The seat of a motion simulator rests on two cross rails. One of these pieces on each side carries the rails' ends above a base tube. Datum: the front rail's centre line, and the base tube's top.

- Rails: 40 mm wide and 8 thick, their tops at 147 mm, the second one 275 mm behind the first. Their ends butt against the piece's inner face.
- Base tube: 30 mm square, straight from 105 mm behind the rear rail to 173 mm ahead of the front one; behind that it curves inward on a 75 mm radius.
- The seat bears on the rails 73 mm inward from the piece's face.
- Load: a 1,200 N rider. With the seat back and the deck tilted, one piece takes up to 540 N from the rear rail's end and 200 N from the front one's.
- The rider's legs and hands brush past it while stepping in.
- Coated, indoors; 120 a year.

Hands and legs pass here, so I want no sawn corners at the top. One square tube bent to a U gives two legs and a rail bearer with two bends and no joints. It is 30 × 30 mm S235, the width of the base tube it stands on.

The legs are 492 mm apart on centres, and the top stands 150 mm above the base tube, 3 mm over the rails. The bends have a 75 mm radius on the centre line. That leaves 342 mm of straight tube, and both rails land on it; the front one ends 8 mm before the bend. The rear leg's foot reaches 24 mm into the base tube's curve, so its outer corner overhangs that tube by about 2.5 mm; the weld has to fill the step there.

A rail end can bring up to 540 × 73 = 39 N m into the tube's inner face, not only a vertical load. The wall is therefore 4 mm, so that the face doesn't flex at the weld. Bending along the top is slight: about 52 N m on 3,100 mm³, or 17 MPa.

The part in FreeCAD (millimetres):

```python
"""Riser hoop, drawn upside down: x forward, y down.

The origin lies on the top's centre line, 143 mm behind the front rail's centre line and 135 mm above the base tube's top.
HOOP_REAR, HOOP_FRONT and HOOP_TOP count from a point 95 mm ahead of the front rail's centre line and 34 mm below the base tube's top.
"""

import FreeCAD as App
import Part
from FreeCAD import Vector

TUBE_R = 3  # square tubes
STRAP_T = 4
RISER_TUBE, RISER_BEND_R = 30, 75
HOOP_REAR, HOOP_FRONT, HOOP_TOP = -484, 8, 184
HOOP_WALL = 4  # the seat rails are welded to the hoops' inner walls
RISER_TOP = STRAP_T + RISER_TUBE


def u_bend(span, legs, wall):
    """A square tube bent to a U: its back along x, its legs toward +y."""
    straight = legs - RISER_BEND_R
    bore = RISER_TUBE - 2 * wall

    leg = Part.makeBox(RISER_TUBE, straight, RISER_TUBE, Vector(-span / 2 - RISER_TUBE / 2, RISER_BEND_R, -RISER_TUBE / 2))
    long_edges = [e for e in leg.Edges if abs(e.CenterOfMass.y - RISER_BEND_R - straight / 2) < 1e-3]
    leg = leg.makeFillet(TUBE_R, long_edges)
    leg = leg.cut(Part.makeBox(bore, straight, bore, Vector(-span / 2 - bore / 2, RISER_BEND_R, -bore / 2)))

    # the leg's end face carries on round the bend and along the back
    section = min(leg.Faces, key=lambda f: f.CenterOfMass.y)
    centre = Vector(-span / 2 + RISER_BEND_R, RISER_BEND_R, 0)
    bend = section.revolve(centre, Vector(0, 0, 1), 90)
    back = section.rotated(centre, Vector(0, 0, 1), 90).extrude(Vector(span - 2 * RISER_BEND_R, 0, 0))

    other_side = [s.mirror(Vector(0, 0, 0), Vector(1, 0, 0)) for s in (bend, leg)]
    return leg.multiFuse([bend, back] + other_side).removeSplitter()


result = u_bend(HOOP_FRONT - HOOP_REAR, HOOP_TOP - RISER_TUBE / 2 - RISER_TOP, HOOP_WALL)
Part.show(result)
```
